A cam lever of 0.8 mm steel needs a bearing on a fixed steel post, 3.95 mm thick. Taking the post's shoulder as zero, the lever's underside must lie at 11.4 mm, where its hole is 5.2 mm, and the bearing of the next lever stands on this one at 16.6 mm. The lever swings 16° and pushes a rod with up to 0.4 N, 42 mm out from the post and 8 mm above the lever, so the push tries to tilt it; its other end, 14 mm out, must stay within 0.5 mm of its height on a thin cam. Turning cams come within 4.4 mm of the post's axis. One goes into each of twelve movements a year.

Tilt decides this bearing, not load. The push of 0.4 N acts 8 mm above the lever, a moment of about 3 N mm. I let the pipe fill the whole height from the shoulder to the next bearing, 16.6 mm. With 0.05 mm of play in the bore, the lever can then tip by only 0.04 mm at its cam and 0.13 mm at the rod. A bearing 5 mm long would let it tip by 0.14 and 0.4 mm, and use up over a quarter of what the cam allows.

It is turned from brass, which runs well on a steel post with a little oil, and reamed 4 mm. Below the lever it is 5.8 mm thick, and above it 5.15 mm. The step sets the lever's height at 11.4 mm, and the 0.05 mm of play at the seat is for soft solder. The radius of 2.9 mm stays clear of the cams.

CAD program (CadQuery, mm):

```python
"""Piston pipe. z = 0 is the lever's seat, 11.4 mm above the post's shoulder."""

import cadquery as cq

GAP = 0.05
FIRST_STEP = 3.6
CAM_T = 1.5
PHRASES = 4
SLEEVE_FOOT = 5.1
STACK_H = FIRST_STEP + SLEEVE_FOOT
FOLLOWER_T = 0.8
POST_D = 4
PIPE_D = 5.8
PIPE_SEAT = 5.2
PIPE_FLANGE = 0.8
NOSE_T = 0.5
PISTON_LEVER_H = STACK_H + (PHRASES - 0.5) * CAM_T + NOSE_T / 2 - FOLLOWER_T
VALVE_LEVER_H = PISTON_LEVER_H + PHRASES * CAM_T
SONG_POST_H = 2

VALVE_PIPE_H = VALVE_LEVER_H - PIPE_FLANGE
below = PISTON_LEVER_H - SONG_POST_H
above = VALVE_PIPE_H - PISTON_LEVER_H

result = (
    cq.Workplane("XY")
    .circle(PIPE_D / 2)
    .extrude(-below)
    .faces("<Z")
    .chamfer(0.22)
    .faces(">Z")
    .chamfer(0.08)
    .faces(">Z")
    .workplane()
    .circle((PIPE_SEAT - GAP) / 2)
    .extrude(above)
    .faces(">Z")
    .chamfer(0.14)
    .faces(">Z")
    .workplane()
    .hole(POST_D)
)
```
